A work platform's rocking axle is held rigid by two hydraulic rams, each screwed to one face of a 6 mm steel bulkhead. This part stiffens the bulkhead on the opposite face, behind one ram.

- The bulkhead stands between a floor and a top plate, 423 mm apart.
- The ram is 96 mm wide. It is centred on this part, 282 mm above the floor.
- Locked, the ram is pushed upward with up to 35 kN, along a line 36 mm from the bulkhead's mid-plane.
- Four M10 screws hold the ram, 72 mm apart across and 100 mm in height. Their 16 mm heads lie on this part's side and must stay free.
- Dry, indoors, inside a painted welded chassis.
- 40 a year.

The ram's offset bends the bulkhead: 35 kN x 36 mm is 1.26 kN m. About two thirds of that goes into the longer part below the ram, 0.84 kN m, far too much for 6 mm plate alone.

A length of square tube is the simplest stiffener, and it needs only two saw cuts. I use 40 x 40 x 2 in S235, welded to the bulkhead. The screw heads leave 56 mm between them, so a 40 mm tube has 8 mm free on each side for its weld and a key.

Together with the 96 mm of plate behind the ram, its section modulus is about 4,950 mm3, which gives about 170 MPa against a yield of 235. The tube runs the full 423 mm, so the stiffened strip reaches both the floor and the top plate, where the bending is taken out.

The part in CadQuery (millimetres):

```python
"""Lock post. Stiffens the bulkhead behind an axle lock. Drawn lying along X, about its middle; in place it stands upright on the floor."""

import cadquery as cq

FORK_TUBE = (250, 100, 4)
GUARD_TUBE = (40, 40, 2)
TOP_Z = 660
PLATE_T = 4
COVER_T = 3
UNDER_Z = TOP_Z - PLATE_T
FORK_Z = 130
FLOOR_Z = FORK_Z + FORK_TUBE[1] + COVER_T

section = GUARD_TUBE
length = UNDER_Z - FLOOR_Z

width, height, wall = section
bore = (
    cq.Workplane("XY")
    .box(length, width - 2 * wall, height - 2 * wall)
    .edges("|X")
    .fillet(wall)
)
stock = (
    cq.Workplane("XY")
    .box(length, width, height)
    .edges("|X")
    .fillet(2 * wall)
    .cut(bore)
)

result = stock
```
